- Centre post of the frame that carries the suction pads of a glass lifter.
- Datum: the axis of a 32 mm spindle, square to the glass, on which the whole frame turns. The spindle passes through from the glass side and has a 60 mm head there.
- Two pads, 300 mm across, are fixed 300 mm above and below the axis. Each is held by an M10 screw in an 18 mm sleeve.
- Cross beams meet both flanks at the axis. They are 80 mm high and 30 mm deep.
- If half the pads lose vacuum with a 290 kg pane lying flat, one of these two pads carries 1.42 kN, square to the glass.
- The lifter's head passes 470 mm from the axis.
- Handled on sites in all weathers. 150 a year.

The post works as two short cantilevers. From the edge of a cross beam to a pad is 260 mm, and 1.42 kN there makes 370 N m. A 40 × 30 mm tube with 3 mm walls has a section modulus of about 3,180 mm³ in that direction, so it sees about 116 MPa. In S355 that leaves a good margin at little weight, and weight matters because it comes off the pane that the crane may lift. Its 30 mm depth matches the cross beams, so the frame lies flush.

I saw it to 656 mm, 28 mm past each pad's screw, which stays well inside the head's path. Two 18 mm holes go right through for the pads' sleeves, which stop the screws from crushing the tube.

The 32 mm spindle hole takes most of the 40 mm face. That is acceptable only because the cross beams and the spindle are welded on there and carry the load across. Sawing and drilling are all the work it needs.

The model, in build123d:

```python
"""Middle upright."""

from build123d import *

SIDES = (-1, 1)
UP = (0, 0, 1)
LIGHT_WALL = (3, 4.5)
SPINDLE_D = 32
FRAME_TUBE = (30, 40)
UPRIGHT_L = 656
PAD_GRID = (480, 300)
PAD_SLEEVE = 18


def drilled(d, depth, *places):
    with Locations(*places):
        Cylinder(d / 2, depth, align=HANGING, mode=Mode.SUBTRACT)


HANGING = (Align.CENTER, Align.CENTER, Align.MAX)


def at(x, y, z, way=UP):
    """A place whose z axis points the given way."""
    return Location(Plane((x, y, z), x_dir=(0, 1, 0) if abs(way[0]) > 0.99 else Vector(1, 0, 0) - Vector(way).normalized() * Vector(way).normalized().X, z_dir=way))


def hollow(w, h, wall, r):
    """Adds the section of a cold-formed rectangular tube."""
    RectangleRounded(w, h, r)
    RectangleRounded(w - 2 * wall, h - 2 * wall, r - wall, mode=Mode.SUBTRACT)


def upright_tube():
    with BuildPart() as tube:
        with BuildSketch(Plane.XZ):
            hollow(FRAME_TUBE[1], FRAME_TUBE[0], *LIGHT_WALL)
        extrude(amount=UPRIGHT_L / 2, both=True)
        drilled(PAD_SLEEVE, FRAME_TUBE[0], *(at(0, s * PAD_GRID[1], FRAME_TUBE[0] / 2) for s in SIDES))
    return tube.part


with BuildPart() as tube:
    add(upright_tube())
    drilled(SPINDLE_D, FRAME_TUBE[0], at(0, 0, FRAME_TUBE[0] / 2))

result = tube.part
```
